On top of a spray tank's cap, a rubber one-way valve lets air in as the tank empties. It needs a cover against dirt, rain and knocks that still lets it breathe, pulls off by hand for cleaning and can't get lost in a field. The valve sits in a round boss, 17 mm across and 6 mm high, with a small bead at its top edge; the valve's flange lies on the boss and adds 1 mm. A 4 mm stud, 3 mm high and also beaded, stands on the cap 47.7 mm from the boss's axis. Expect sun, farm chemicals and gloves. We need 300 a year.

Cover and tether can be one piece if the material is soft enough to stretch over both beads, so this is a single moulding in TPE.

The cup's bore is 16.5 mm, half a millimetre under the boss, and that grip holds it on without a thread or clip. The bore is 7 mm deep: 6 mm for the boss and 1 mm for the valve's flange, which the cup keeps down. The wall is about 2.5 mm thick and the roof 2 mm. A 3 mm hole lets the air in, and the valve below stops spray from coming out. In the roof, this hole would stand open to the sky right above the valve's mouth: rain and grit would fall in on the valve's lips, and a grain between them lets spray out. So the roof is closed over a chamber 10 mm across, as wide as the valve's mouth, and 5 mm high, and the hole enters through the chamber's side, away from the strap. Under the hole 1.5 mm of rubber is left above the valve's flange; a chamber of 4 mm, with the hole at half its height, would leave only 0.5 mm. The cup is 14 mm high in all. Round the chamber its wall is 5.6 mm thick, which may sink a little in the mould, but nothing has to fit there.

From the cup's foot a strap 5 mm wide and 1.5 mm thick runs to a ring of 16 mm. The ring's hole is 3.5 mm, so it has to be stretched over the 4 mm stud and stays there when the cup is pulled off. All of it lies flat on one face, so the mould is two plain halves and a pin for each of the two holes; the pin for the air hole is drawn out sideways before the mould opens.

CAD program (CadQuery, mm):

```python
"""Vent stopper. Origin on the vent's axis, the tether along x."""

from math import hypot
import cadquery as cq

VENT = (22, -6)
VENT_D = 17
VENT_H = 6
TETHER, TETHER_STUD_D, TETHER_RING_D, TETHER_W, TETHER_T = (-4, 34), 4, 16, 5, 1.5
STOPPER_WALL = 2
STOPPER_GRIP = 0.5
STOPPER_HOLE = 3
STOPPER_CHAMBER = (10, 5)       # over the valve's mouth: across, high
VALVE_FLANGE = (16, 1)
TETHER_L = hypot(TETHER[0] - VENT[0], TETHER[1] - VENT[1])
STOPPER_DEPTH = VENT_H + VALVE_FLANGE[1]
STOPPER_H = STOPPER_DEPTH + STOPPER_CHAMBER[1] + STOPPER_WALL

tether = (
    cq.Workplane("XY")
    .box(TETHER_L, TETHER_W, TETHER_T, centered=(False, True, False))
    .moveTo(TETHER_L, 0).circle(TETHER_RING_D / 2).extrude(TETHER_T)
    .moveTo(TETHER_L, 0).circle((TETHER_STUD_D - STOPPER_GRIP) / 2).cutBlind(TETHER_T)
)

cap = (
    cq.Workplane("XZ")
    .polyline([
        (0, 0),
        (VENT_D / 2 + STOPPER_WALL + 0.5, 0),
        (VENT_D / 2 + STOPPER_WALL, STOPPER_H),
        (0, STOPPER_H),
    ])
    .close()
    .revolve(360, (0, 0), (0, 1))
    .faces(">Z").edges().fillet(1.5)
)

stopper = (
    tether.union(cap)
    .cut(cq.Workplane("XY").circle((VENT_D - STOPPER_GRIP) / 2).extrude(STOPPER_DEPTH))
    .cut(cq.Workplane("XY").circle(STOPPER_CHAMBER[0] / 2).extrude(STOPPER_DEPTH + STOPPER_CHAMBER[1]))
    # the air comes in from the side, out of the rain
    .cut(
        cq.Workplane("YZ", origin=(0, 0, STOPPER_DEPTH + STOPPER_HOLE))
        .circle(STOPPER_HOLE / 2)
        .extrude(-VENT_D)
    )
)

result = stopper
```
